The front end of a 1 kW servo motor: it carries the front bearing and seal and joins the motor to the machine. All positions run back from the mounting face. The machine needs a 130 mm square, a pilot of 110 h7 by 6 and four 9 mm holes on a 145 circle. A 30 x 47 x 7 seal sits at 3.5, and a 6006 bearing (55 x 13), pressed in with retaining compound, at 12.5 with a DIN 472 circlip behind it. A DIN 471 circlip on the shaft, 38.6 across, turns just in front of the bearing. The motor's tubular housing meets the part at 12 with a spigot of 126.4 diameter, 4 long, whose O-ring of 1 mm cord seals in the part. Seen from behind, its M6 threads lie at (58, 37) and its quarter turns, and cap screws from the front must end below the mounting face. The winding, 110 outside and 74 inside, reaches forward to 18.9. The rotor, 72.6 across, starts at 31, and its balance plate, 53 across, at 29. At the bottom, a rib inside the housing's spigot reaches in to a radius of 55.5. The bearing brings 901 N radially and 196 N axially, in splashing water. 20,000 a year are needed.

Bearing seat, pilot and spigot recess must run true to each other in a stiff plate with many hollows. That suits an A380 die casting with the fits turned afterwards. Paint covers the rest and the machined faces are masked.

The bearing's hub, 64 mm across, reaches back into the winding's open middle, so the bearing costs little length. In front, the hollow between pilot and seal boss is pocketed to a 3.5 mm web, with six ribs of 3 mm from boss to pilot.

The M6 heads are 6 mm high and lie in notches 6.6 mm deep, 0.6 under the face. The notches open through the flange's edge and 5.4 mm of metal stays below the heads. The spigot's recess is 0.3 mm deeper than the spigot, so the flat faces at 12 mm meet first. Pockets behind the corners leave 5 mm of front and 3 mm of wall round the mounting holes.

CAD program (build123d, mm):

```python
"""Flange 130."""

import math
from build123d import *

CORE_DRAFT = 1.5  # degrees, on what the metal shrinks onto
DISH_DRAFT, POCKET_DRAFT, POCKET_CORNER, POCKET_BLEND = 2, 4, 1.5, 0.7  # in the flange's ribbed hollow
STOCK = 0.5  # on cast faces that are machined
LEAD_IN = 0.4  # chamfer at bores, spigots and shaft steps
SEAT_TIGHT = 0.02
CLEARANCE = {2: 2.4, 3: 3.4, 4: 4.5, 6: 6.6}


class F130:
    """The 130 frame: 4.8 N m at 2,000 rpm, 220 V, 4.9 A; 12 slots, 10 poles."""

    name = "130"
    side, corner, flange, flange_edge = 130, 10, 12, 0.8
    bolt_circle, bolt_hole, bolt_chamfer = 145, 9, 0.9  # 130 frame servo flange: 4 x 9 on 145, pilot 110 h7
    pilot_d, pilot_high = 110, 6
    dish_d, boss_d, boss_z = 101, 55, -5
    ribs, rib_w, rib_z, pocket_z = 6, 3, 3, 6.5
    recess, shell_d, edge_r = 43, 131, 1.2
    waist_d = 128.6  # the housing's shell, which clears the M8 mounting screws' washers (ISO 7089)
    groove_w, groove_deep, groove_r = 3.4, 2, 0.6  # between the fins
    face_grooves, corner_grooves = (16.5, 23.5, 30.5, 37.5), (53.5, 59.5)
    seam, back = 67, 93
    screw_at = (58, 37)
    screw, screw_long, rear_screw_long, screw_thread = 6, 20, 25, 17  # lengths
    notch_w, notch_deep = 12.5, 6.6  # the screws' heads stay 0.6 under the mounting face
    rear_notch_w, rear_notch_at, rear_notch_z = 14, (59.5, 37.2), 77

    shaft_d, shaft_out, neck_z = 22, 56, -7  # 22 h6; the shoulder stops a hub 1 clear of the pilot
    key, keyway_deep, key_z = (8, 7, 40), 4, -36  # DIN 6885 C, flush with the end in an open keyway; one size over the shaft's, as is usual in this frame: hubs need a keyway of 8
    key_screw_z = -27
    seal, seal_z, lip_d = (30, 47, 7), 3.5, 43
    front_bearing, front_z = (30, 55, 13), 12.5  # 6006
    rear_bearing, rear_z = (15, 35, 11), 79  # 6202
    bore_clip = (58, 2, 2.15, 6.8, 5, 2.5, 9)  # DIN 472 55
    shaft_clip = (28.6, 1.5, 1.6, 5, 3.5, 2, 4.2)  # DIN 471 30
    wave = (34.6, 29, 0.4, 1.7)
    hub_d, hub_end, floor_z, room_d = 64, 30, 10, 119
    collar_d, seat_d, shoulder_d = 36, 32, 20
    spigot_d, spigot_play, spigot_long, rear_spigot_long, ring_d = 126.5, 0.1, 4, 6, 125  # on the housing
    shield_room_d, shield_floor, rear_hub_d, rear_hub_z = 124, 90, 42, 79
    cover_z, cover_seat_d, encoder_z = 94, 104, 95.5

    stator_d, bore_d, stack_z, sheets = 122, 74, 31, 72
    shrink_fit, stator_pin = 0.1, (0, -58.3)  # the fit lasts to 92 C and the housing runs near 80 C; the stator is also bonded in, and pinned
    tooth_w, slot_root, slot_floor, slot_mouth = 10.5, 38.8, 52, 3.2
    tip_lean, floor_lean = 0, 0
    divided = False
    wall_high, insulator_d, flap_w, peg_teeth = 10.5, 110, 16, (0, 3, 7)
    # 0.67 ohm a phase at 20 C and 64 V per 1,000 rpm when warm.
    turns, wire_d, lane, path_grams = 100, 0.63, 2.2, 68  # the lane between two coils stays free for the winding needle
    board_bore, pad_r, lead_r, lead_angles, board_notch = 74, 50.5, 47, (105, 120, 135), None
    magnet_r, magnet_w, crown, rotor_d, wrap, core_d = 31.5, 19, 24, 72, 0.3, 67
    rotor_hole_d, rotor_hole_r, tab = 7, 23.5, (5, 2)
    balance_d, balance_thick = 53, 2
    axis_at = (116, 0, side / 2)


def slope(degrees):
    return math.tan(math.radians(degrees))


def polar(radius, degrees):
    return radius * math.cos(math.radians(degrees)), radius * math.sin(math.radians(degrees))


def pinwheel(x, y):
    """A point and its three quarter turns."""
    return [(x, y), (-y, x), (-x, -y), (y, -x)]


def bolt_holes(f):
    return [polar(f.bolt_circle / 2, 45 + 90 * i) for i in range(4)]


def clip_z(f):
    """The rear face of the front bearing."""
    return f.front_z + f.front_bearing[2]


BODY_SCREWS_130 = pinwheel(*F130.screw_at)


def pilot_contour(f):
    """The mounting face and the pilot, from the dish outward."""
    r, z = f.pilot_d / 2, -f.pilot_high
    return [(f.dish_d / 2 - 1, z), (r - LEAD_IN, z), (r, z + LEAD_IN), (r, 0), (f.side * 0.71, 0)]


def seal_contour(f):
    """The seal's bore and the lip behind it, from the front."""
    r, floor = f.seal[1] / 2, f.seal_z + f.seal[2]
    return [(r + LEAD_IN, f.boss_z), (r, f.boss_z + 2 * LEAD_IN), (r, floor), (f.lip_d / 2, floor), (f.lip_d / 2, f.front_z)]


def front_seat_contour(f):
    """The front bearing's seat, from the rear."""
    r = (f.front_bearing[1] - SEAT_TIGHT) / 2
    return [(r + LEAD_IN, f.hub_end), (r, f.hub_end - LEAD_IN), (r, f.front_z), (f.lip_d / 2 - 1, f.front_z)]


def recess_contour(mouth, floor):
    """Where the flange takes the housing's spigot."""
    r = F130.spigot_d / 2
    return [(r + LEAD_IN, mouth), (r, mouth + math.copysign(2 * LEAD_IN, floor - mouth)), (r, floor), (r - 1, floor)]


HOUSING_130_ENDS = (F130.flange - F130.spigot_long, F130.seam + F130.rear_spigot_long)
FLANGE_RECESS = recess_contour(F130.flange, HOUSING_130_ENDS[0] - 0.3)


def turned(points):
    """The solid that a closed list of (radius, z) sweeps."""
    with BuildPart() as solid:
        with BuildSketch(Plane.XZ):
            with BuildLine():
                Polyline(*points, close=True)
            make_face()
        revolve(axis=Axis.Z)
    return solid.part


def bored(contour):
    """All that lies inside a contour."""
    return turned([(0, contour[0][1]), *contour, (0, contour[-1][1])])


def faced(contour, beyond):
    """All that lies between a contour and the plane z = beyond."""
    return turned([(contour[0][0], beyond), *contour, (contour[-1][0], beyond)])


def ring(inside_d, outside_d, z, long):
    return turned([(inside_d / 2, z), (outside_d / 2, z), (outside_d / 2, z + long), (inside_d / 2, z + long)])


def level(z):
    return Plane.XY.offset(z)


def notches(at, width):
    """Four slots, each from a screw out through the nearer face."""
    with BuildSketch() as sketch:
        with PolarLocations(0, 4):
            with Locations(Location(at, 0 if at[0] > at[1] else 90)):
                SlotCenterPoint((width, 0), (0, 0), width)
    return sketch.sketch


def front_relief(f):
    """The pilot and the seal's boss as cast."""
    top, pilot, dish = -f.pilot_high - STOCK, f.pilot_d / 2 + 0.3, f.dish_d / 2 - 1
    return bored([(dish, f.boss_z), (dish, top), (pilot, top), (pilot + 0.2, 0), (pilot + 0.2, f.pocket_z)])


def ribbed_dish(f):
    """The hollow between the pilot and the seal's boss, with pockets between its ribs; one rib stands upright."""
    top, outer, inner = -f.pilot_high - STOCK, f.dish_d / 2, f.boss_d / 2
    lean = (f.rib_z - top) * slope(DISH_DRAFT)
    with BuildPart() as dish:
        with BuildSketch(level(f.rib_z)) as pockets:
            Circle(outer - lean)
            Circle(inner + lean, mode=Mode.SUBTRACT)
            with PolarLocations(outer, f.ribs, start_angle=90):
                Rectangle(f.dish_d, f.rib_w, mode=Mode.SUBTRACT)
            fillet(pockets.vertices(), POCKET_CORNER)
        extrude(amount=f.pocket_z - f.rib_z, taper=POCKET_DRAFT)
        fillet(dish.edges().group_by(Axis.Z)[-1], POCKET_BLEND)
        add(turned([(inner, top), (outer, top), (outer - lean, f.rib_z), (inner + lean, f.rib_z)]))
    return dish.part


def front_bore_core(f):
    """What the two dies leave open for the seal and the front bearing."""
    seal, lip, seat, step = f.seal[1] / 2 - 0.3, f.lip_d / 2 - 0.4, f.front_bearing[1] / 2 - 0.3, f.seal_z + f.seal[2] - STOCK
    top, end = f.boss_z, f.hub_end
    return bored([(seal, top), (seal - (step - top) * slope(2.5), step), (lip, step), (lip + 0.1, f.front_z + STOCK),
                  (seat - (end - f.front_z) * slope(CORE_DRAFT), f.front_z + STOCK), (seat, end)])


def machine_front(f):
    """The cuts for the mounting face and pilot, the seal, the bearing with its circlip, and the mounting holes."""
    add(faced(pilot_contour(f), -f.pilot_high - 1), mode=Mode.SUBTRACT)
    add(bored(seal_contour(f)), mode=Mode.SUBTRACT)
    add(bored(front_seat_contour(f)), mode=Mode.SUBTRACT)
    add(ring(f.lip_d, f.bore_clip[0], clip_z(f), f.bore_clip[2]), mode=Mode.SUBTRACT)
    r, c = f.bolt_hole / 2, f.bolt_chamfer
    with Locations(*bolt_holes(f)):
        add(bored([(r + c, 0), (r, c), (r, f.flange)]), mode=Mode.SUBTRACT)


def corner_pockets():
    """Behind the corners of the 130 flange, round the mounting holes' bosses."""
    f, wall = F130, 3
    with BuildSketch() as sketch:
        RectangleRounded(f.side - 2 * wall, f.side - 2 * wall, f.corner - wall)
        Circle(f.spigot_d / 2 + wall, mode=Mode.SUBTRACT)
        with Locations(*bolt_holes(f)):
            Circle(f.bolt_hole / 2 + wall, mode=Mode.SUBTRACT)
        with PolarLocations(0, 4):  # the side of each corner that has the body screw stays full
            with Locations((bolt_holes(f)[0][0] - 2 * wall, 0)):
                Rectangle(f.side / 2, bolt_holes(f)[0][1] - wall, align=(Align.MIN, Align.MIN), mode=Mode.SUBTRACT)
        fillet([v for v in sketch.vertices() if min(abs(v.X), abs(v.Y)) < f.side / 2 - f.corner - 0.1], 0.9)
    return sketch.sketch


def cast_flange_130():
    f, back = F130, F130.flange + STOCK
    with BuildPart() as casting:
        with BuildSketch(level(back)):
            RectangleRounded(f.side, f.side, f.corner)
        extrude(amount=f.flange_edge - back, taper=1)
        extrude(casting.faces().sort_by(Axis.Z)[0], amount=f.flange_edge + STOCK, taper=45)
        add(front_relief(f))
        add(ribbed_dish(f), mode=Mode.SUBTRACT)
        extrude(level(-STOCK) * notches(f.screw_at, f.notch_w), amount=f.notch_deep + STOCK, taper=2, mode=Mode.SUBTRACT)
        extrude(level(back) * corner_pockets(), amount=5 - back, taper=3, mode=Mode.SUBTRACT)
        # the back is dished, with a trough for the housing's spigot, round the bearing's hub
        r, hub, trough = f.spigot_d / 2 - 0.3, f.hub_d / 2, FLANGE_RECESS[-1][1]
        add(turned([(0, back), (r, back), (r - 0.3, trough + 0.3), (r - 2.5, trough + 0.3), (r - 3.5, 5), (f.dish_d / 2 + 3.5, 5), (f.dish_d / 2 + 2, f.floor_z), (0, f.floor_z)]), mode=Mode.SUBTRACT)
        add(bored([(hub + 2, f.floor_z), (hub + 0.5, f.floor_z + 1.5), (hub, f.hub_end)]))
        add(front_bore_core(f), mode=Mode.SUBTRACT)
        with Locations(*bolt_holes(f)):
            add(bored([(f.bolt_hole / 2 - 0.3, -STOCK), (f.bolt_hole / 2 - 0.8, back)]), mode=Mode.SUBTRACT)
    return casting.part


f = F130
with BuildPart() as flange:
    add(cast_flange_130())
    add(ring(f.room_d, 2 * f.side, f.flange, 1), mode=Mode.SUBTRACT)
    add(turned([*FLANGE_RECESS[:-1], (f.room_d / 2, FLANGE_RECESS[-1][1]), (f.room_d / 2, f.flange)]), mode=Mode.SUBTRACT)
    machine_front(f)
    with Locations(*BODY_SCREWS_130):
        Hole(CLEARANCE[f.screw] / 2, f.flange)

result = flange.part
```
